A robotic mower has an open corner on each side, between its blade housing and the front wall of the drive unit. A hand reaching in beside the wheel could get to the blade there. This guard bars the corner at 78 to 88 mm above the ground, out to at least 60 mm ahead of the wall.

It mounts on the wall, 126 mm from the machine's centre plane, where there are two holes for 3.9 mm screws at heights of 98 and 110 mm. The blade turns about an upright axis on the centre plane, 145 mm ahead of the wall. It is 250 mm across and runs at 20 to 67 mm above the ground, as the cutting height is set. Its housing rolls ±12° relative to the wall, and the blade with it, about a lengthwise axis 120 mm above the ground, so stay outside a 136 mm radius about the blade's axis.

Assume a hand pushes the tip with 50 N. It lives among wet clippings. Quantity: 6,000 a year.

The load is a push at the end of a long reach, so I want a stiff, tough plastic: PA6-GF30, moulded in one piece.

Two flat tongues, one above the other, reach 70 mm from the wall. Each is 17 mm wide and 4.5 mm thick at the root. With 50 N at one tip, the root sees 50 × 67 / 57 mm³ = 58 MPa, against about 100 MPa for damp material. Sharp inside corners would about double the stress there, to 116 MPa, and a tongue could crack. So the tongues' roots and the ribs' front ends have a radius of 1 mm; that leaves about 1.5 × 58 = 87 MPa. The slot between them, 4.5 mm at the root and 5.9 at the tip, is too narrow for a finger and lets clippings pass.

Tongues alone would not keep a hand from the blade: they leave the corner open below 76 mm, and the blade runs at 20 to 67 mm. So an upright web hangs under the lower tongue, along its middle and as long, 4.5 mm thick at the root and reaching down to 17 mm above the ground, just below the blade's lowest setting, so that no hand slides under it. A push of 50 N at the web's front foot, 62 mm below the tongue, loads the tongue's root no harder than one at its tip: 50 × 62 / 57 mm³ = 54 MPa from ahead, and 50 × 62 / 96 mm³ = 32 MPa of shear from the side. Rolled 12° at its lowest setting, the blade comes out to √(125² − 75²) × cos 12° + 100 × sin 12° = 119 mm from the centre plane beside the tips, and the web's inner face stays at 124 mm.

The web can't close the corner ahead of its own tip. The rear wall of the housing's skirt stands 9 mm further forward, but ends 178 mm from the centre plane, and a hand can pass between the two to the blade. I ask the housing's designer to carry that wall 58 mm further in, to 120 mm. Above the skirt's foot, at 37 mm, that leaves a gap of about 10 mm round the tip, and 13 mm at full roll. Until it is done, a hand can still get to the blade there.

At their tips the tongues stay about 140 mm from the blade's axis, clear of the rolling housing.

The back is a plate 20 × 41 × 3 mm with both screw holes above the tongues. Two upright ribs, 7 mm deep, tie the tongues to the plate. Everything tapers forward from the plate, so the mould opens straight, without slides.

The part in CadQuery (millimetres):

```python
"""Finger guard. z runs forward from the drive unit's front wall, y is the height above the ground, and x = 0 lies 126 mm from the machine's centre plane."""

import math
import cadquery as cq

WALL = 3
DRAFT = 1.5
RIB_DRAFT = 0.6
CLEAR = 4.4
FINGER_Z = (79, 88)
FINGER_SCREW_Z = (98, 110)
FINGER_LENGTH = 70
FINGER_FOOT = 17  # the web ends under the blade's lowest plane
ROOT = 1  # inside radius at the roots of the tongues and the ends of the ribs


def lean(height, angle):
    return height * math.tan(math.radians(angle))


def slab(u0, u1, v0, v1, start, end):
    """A rectangle at start, extruded to end and narrowing by the ribs' draft."""
    return (
        cq.Workplane("XY", origin=((u0 + u1) / 2, (v0 + v1) / 2, start))
        .rect(u1 - u0, v1 - v0)
        .extrude(end - start, taper=RIB_DRAFT)
    )


def coves(body, height, face, start, end, sides=(-1, 1)):
    """Radii between a face and a tongue's underside (-1) and top (1), from start to end across the tongue."""
    for side in sides:
        edge, tip = height + side * (2.25 - lean(face - WALL, RIB_DRAFT)), face + ROOT + 0.5
        foot = edge + side * (ROOT + 0.1)
        cove = (
            cq.Workplane("YZ", origin=(start, 0, 0))
            .polyline([
                (edge - side, face - 0.5),
                (foot, face - 0.5),
                (foot, face),
                (edge, face),
                (edge - side * lean(ROOT + 0.5, RIB_DRAFT), tip),
                (edge - side, tip),
            ])
            .close()
            .extrude(end - start)
            .edges(cq.selectors.NearestToPointSelector(((start + end) / 2, edge, face)))
            .fillet(ROOT)
        )
        body = body.union(cove)
    return body


bottom, top = FINGER_Z[0] - 4, FINGER_SCREW_Z[1] + 6
plate = cq.Sketch().rect(20, top - bottom).vertices().fillet(3)
guard = (
    cq.Workplane("XY", origin=(0, (bottom + top) / 2, 0))
    .placeSketch(plate)
    .extrude(WALL, taper=DRAFT)
)

for height in FINGER_Z:
    guard = guard.union(slab(-8.5, 8.5, height - 2.25, height + 2.25, WALL, FINGER_LENGTH))
    guard = coves(guard, height, WALL, -8.4, 8.4)

# The web under the lower tongue, which it meets in a bevel
bevel = (
    cq.Workplane("XY")
    .polyline([(0, FINGER_Z[0] - 5.75), (5.75, FINGER_Z[0]), (-5.75, FINGER_Z[0])])
    .close()
    .extrude(FINGER_LENGTH, taper=RIB_DRAFT)
)
web = slab(-2.25, 2.25, FINGER_FOOT, FINGER_Z[0], 0, FINGER_LENGTH).union(bevel)
guard = guard.union(web)

for u in (-7, 7):
    guard = guard.union(slab(u - 1.1, u + 1.1, FINGER_Z[0], FINGER_SCREW_Z[1] + 3, WALL, 10))
    guard = coves(guard, FINGER_Z[0], 10, u - 1, u + 1, (1,))
    guard = coves(guard, FINGER_Z[1], 10, u - 1, u + 1)

screw_holes = (
    cq.Workplane("XY")
    .pushPoints([(0, z) for z in FINGER_SCREW_Z])
    .circle(CLEAR / 2)
    .extrude(WALL)
)
result = guard.cut(screw_holes)
```
